Behind a tray's handle, a bar turns with a screwdriver lock and keeps the handle shut. Please design that bar; the datum is the lock's axis.

It sits on the lock's neck, 2.4 round with flats 1.8 apart, and a riveted head of 3.6 holds it on. When unlocked it must pass a mouth in the plastic front that is 7.4 wide at its bottom, flares outward at 12° and is open at both ends. The neck's flats then lie across the mouth's length. After a quarter turn its ends must lie behind two ledges, which start about 4.3 from the axis. The pockets there reach 7.3 from the axis, and end 3.7 beside it on the side that the bar turns towards.

A 40 N pull on the handle puts 232 N on the bar, half on each ledge. The ledges are plastic, so sharp corners are unwelcome. The yearly number is 100,000.

The load makes this a short beam: 116 N on each end, about 5.3 from the axis, bends it by 615 N·mm at the keyed hole.

The bar is 13 × 6.6. As it turns, its corners sweep 6.8 from the axis, within the pockets' 7.3, and each end laps its ledge by about 2.2. Beside the hole, 4.1 of width remains. At 1.8 thick the stress is 615 / (4.1 × 1.8² / 6) = 278 MPa, under the 355 of S355 steel. At 1.5 it would be 400 and the bar would yield.

The hole follows the neck with 0.1 of play, and its flats take the turning. They lie across the bar's length.

It is a flat piece, pierced and blanked in a two-station die, then tumbled and zinc plated. Corners of 1.5 radius help it turn in behind the ledges without digging into the plastic.

The part in CadQuery (millimetres):

```python
"""Lock cam."""

import cadquery as cq

FLATS = 1.8
ROTOR_PLAY = 0.1
NECK_D = 2.4
CAM_L = 13
CAM_W = 6.6
CAM_T = 1.8
CAM_R = 1.5


def flatted(d, flats):
    """A circle with two flats."""
    return cq.Sketch().circle(d / 2).rect(flats, d + 1, mode="i")


hole = (
    cq.Workplane("XY")
    .placeSketch(flatted(NECK_D + ROTOR_PLAY, FLATS + ROTOR_PLAY))
    .extrude(CAM_T)
)

cam = (
    cq.Workplane("XY")
    .box(CAM_L, CAM_W, CAM_T, centered=(True, True, False))
    .edges("|Z")
    .fillet(CAM_R)
    .cut(hole)
)

result = cam
```
